Design the mount of a scooter's side stand. The datum is the centre of the leg's pivot.

The deck's left wall is 12.5 mm inboard. It has two M5 rivet nuts, 17.5 mm ahead and behind, 1 mm above the datum. The pivot's axis leans outward 42 degrees from vertical. The leg is 9 mm wide, 5 mm thick and takes an M4 x 16 screw as its pivot. It swings 120 degrees, from lying back along the deck to standing down, and must stop firmly at both ends.

A washer, 14.5 mm across, slides on the leg and is sprung toward the pivot with 30 N. It rests on your part 8.6 mm from the pivot when stowed and can give way by 4 mm. Use it to hold the leg at either end.

The parked scooter weighs 38 N. Stay within 13 mm above the datum and 20 mm below. Mud and salt are usual; 50,000 a year.

The leaning pivot, the two stops and the washer's track all have to keep their places to each other, so they are cast in one piece: A380, die-cast along the leg's plane and powder coated.

A plate 48 x 16 x 2.5 mm lies on the deck's wall, with 5.5 mm holes for the M5 screws. From it grows a fork with a slot for the leg, 5.2 mm wide and opening outward for draft. The slot's two end faces stop the leg 120 degrees apart. Both lie 4.53 mm from the pivot's axis, 0.03 mm clear of the leg. With the stowed one at 5 mm, the leg would stop only about 3 degrees past its place. The upper cheek is drilled 4.1 mm and the lower one tapped M4, so the pivot screw needs no nut.

The fork's outer edge is the washer's track. It has a flat for each end of the swing and a hump between, rounded to 5 mm. Crossing it pushes the washer back about 3 mm, and the spring then snaps the leg on to one end. Let go exactly on the hump, the leg may hang there.

CAD program (FreeCAD, mm):

```python
"""Stand bracket."""

from math import cos, radians, sin, tan

import FreeCAD as App
import Part
from FreeCAD import Vector

STAND_OUT = 12.5
SPLAY = 42
STAND_SWING = 120
PLATE_L, PLATE_T, PLATE_TOP, PLATE_H, STAND_SCREW_X = 48, 2.5, 9.5, 16, 17.5
PIVOT_SEAT = 6.7
LEG_W = 9
LEG_T = 5
DETENT = 8.6


def polar(r, angle):
    return Vector(r * cos(radians(angle)), 0, r * sin(radians(angle)))


PLATE = App.Placement(Vector(0, 0, 0), App.Rotation(Vector(1, 0, 0), -90 - SPLAY))  # the deck's directions, seen from the stand's bracket
BRACKET_HOLES = [
    *(dict(at=PLATE.multVec(Vector(x * STAND_SCREW_X, STAND_OUT - PLATE_T, 1)), along=PLATE.Rotation.multVec(Vector(0, 1, 0)), d=5.5, depth=5) for x in (-1, 1)),
    dict(at=Vector(0, 7, 0), along=Vector(0, -1, 0), d=4.1, depth=7),
    dict(at=Vector(0, 0, 0), along=Vector(0, -1, 0), d=3.3, depth=13, tap=4, tap_depth=11.5),
]


def prism(points, reach):
    """The outline, extruded by reach to both sides."""
    face = Part.Face(Part.makePolygon(points + [points[0]]))
    return face.translated(reach * -1).extrude(reach * 2)


def bracket_corner():
    """The room outside the deck's wall and under the bracket's top."""
    corner = Part.makeBox(200, 100, 100, Vector(-100, STAND_OUT - 100, PLATE_TOP - 100))
    corner.Placement = PLATE
    return corner


def bracket_casting():
    """z runs down the leg's plane. The clevis has a flat for each end of the swing, and a hump between."""
    down, stop = polar(DETENT + 0.4, STAND_SWING), polar(LEG_W / 2 + 0.03, STAND_SWING + 90)
    hump = Vector(DETENT - 0.45, 0, 10.5)
    side = prism([
        Vector(-10.3, 0, -25),
        Vector(DETENT + 0.5, 0, -25),
        hump,
        down + polar(5.5, STAND_SWING - 90),
        down + polar(6, STAND_SWING + 90),
    ], Vector(0, 10, 0))
    edge = min(side.Edges, key=lambda e: e.CenterOfMass.distanceToPoint(hump))
    side = side.makeFillet(5, [edge])
    width = prism([
        Vector(0, -10, -25),
        Vector(0, PIVOT_SEAT + 0.5, -25),
        Vector(0, PIVOT_SEAT - 0.25, 12),
        Vector(0, -9.2, 12),
    ], Vector(20, 0, 0))
    plate = Part.makeBox(PLATE_L, PLATE_T, PLATE_H, Vector(-PLATE_L / 2, STAND_OUT - PLATE_T, PLATE_TOP - PLATE_H))
    plate.Placement = PLATE

    roof = -LEG_W / 2 - 0.03
    swing = prism([
        Vector(12, 0, roof),
        Vector(12, 0, 15),
        stop + polar(18, STAND_SWING),
        stop + polar(roof * tan(radians(90 - STAND_SWING / 2)), STAND_SWING),  # where the two end faces meet
    ], Vector(0, 10, 0))
    slot = prism([
        Vector(0, -LEG_T / 2 - 0.1, -5),
        Vector(0, LEG_T / 2 + 0.1, -5),
        Vector(0, LEG_T / 2 + 0.7, 15),
        Vector(0, -LEG_T / 2 - 0.7, 15),
    ], Vector(20, 0, 0))
    return side.common(width).fuse(plate).common(bracket_corner()).cut(swing.common(slot))


part = bracket_casting()

for hole in BRACKET_HOLES:
    r, at, along = hole["d"] / 2, hole["at"], hole["along"]
    part = part.cut(Part.makeCylinder(r, hole["depth"], at, along))
    if "tap" in hole:
        part = part.cut(Part.makeCylinder(hole["tap"] / 2, hole["tap_depth"], at, along))
    part = part.cut(Part.makeCone(r, 0, 0.6 * r, at + along * hole["depth"], along))

result = part.removeSplitter()
Part.show(result)
```
